In this joint's holding brake, four springs push a plate against the lining of a disc, and a coil pulls it back by 0.15 mm. Please design the plate. Distances run forwards from the magnet's pole face, and angles start at the right, seen from the rear.

The magnet has pole rings of 30 to 34 mm and 41.5 to 52 mm, and sends about 0.25 mWb from one to the other. A fixed boss of 29.98 mm stands through the middle. The lining covers 32 to 37 mm and will be set to suit your thickness. The springs press with 74 N in all on a 46.8 mm circle.

Three fixed posts, 4 mm wide with round inner ends centred on that circle, stand at 30, 150 and 270 degrees and run out to the rim. They must guide the plate and stop it turning under 0.26 N m. Fixed lugs lie at 1.6. The housing's bore is 53 mm, and leads cross 24.4 mm above the axis.

It is a flat magnetic plate, so I cut it from 1.5 mm mild steel sheet, grind both faces flat and phosphate it.

Thickness matters most. Flux crosses the plate at the inner pole's edge through π x 34 x 1.3 = 139 mm², which at 0.25 mWb means 1.8 T, close to saturation. I therefore make it as thick as the room allows: 1.3 mm, plus 0.15 mm of travel and 0.15 mm spare before the lugs. Grinding can also trim each plate to set the gap.

The outside is 52 mm, covering the outer pole's full width, with a flat 23 mm above the axis for the leads. The 30.6 mm bore clears the boss by 0.3 mm and still covers most of the inner pole.

Three open slots, 4.25 mm wide, run on the posts. The 0.25 mm of play lets the plate slide freely. The torque is small: 0.26 N m at 23.4 mm is 11 N, shared by the posts.

The part in build123d (millimetres):

```python
"""Brake armature. z = 0 is its front face, which meets the lining; +z runs rearwards, to the magnet."""

from build123d import *

def spaced(count, first=0):
    return [first + k * 360 / count for k in range(count)]


BRAKE_D = 52
BRAKE_FLAT_Y = 23
BRAKE_PCD, POST_ANGLES = 46.8, spaced(3, 30)
ARMATURE_T, ARMATURE_BORE, POST_PLAY = 1.3, 30.6, 0.25
POST_W = 4


def rim_slots(pcd, angles, width):
    """Slots that start round on a bolt circle and run out through the rim."""
    with BuildSketch() as sketch:
        for angle in angles:
            with Locations(Rot(0, 0, angle) * Pos(pcd / 2 + width, 0)):
                SlotCenterToCenter(2 * width, width)
    return sketch.sketch


with BuildPart() as armature:
    with BuildSketch():
        Circle(BRAKE_D / 2)
        split(bisect_by=Plane.XZ.offset(-BRAKE_FLAT_Y))  # the leads pass over this flat
        add(rim_slots(BRAKE_PCD, POST_ANGLES, POST_W + POST_PLAY), mode=Mode.SUBTRACT)
    extrude(amount=ARMATURE_T)
    Hole(ARMATURE_BORE / 2)

result = armature.part
```
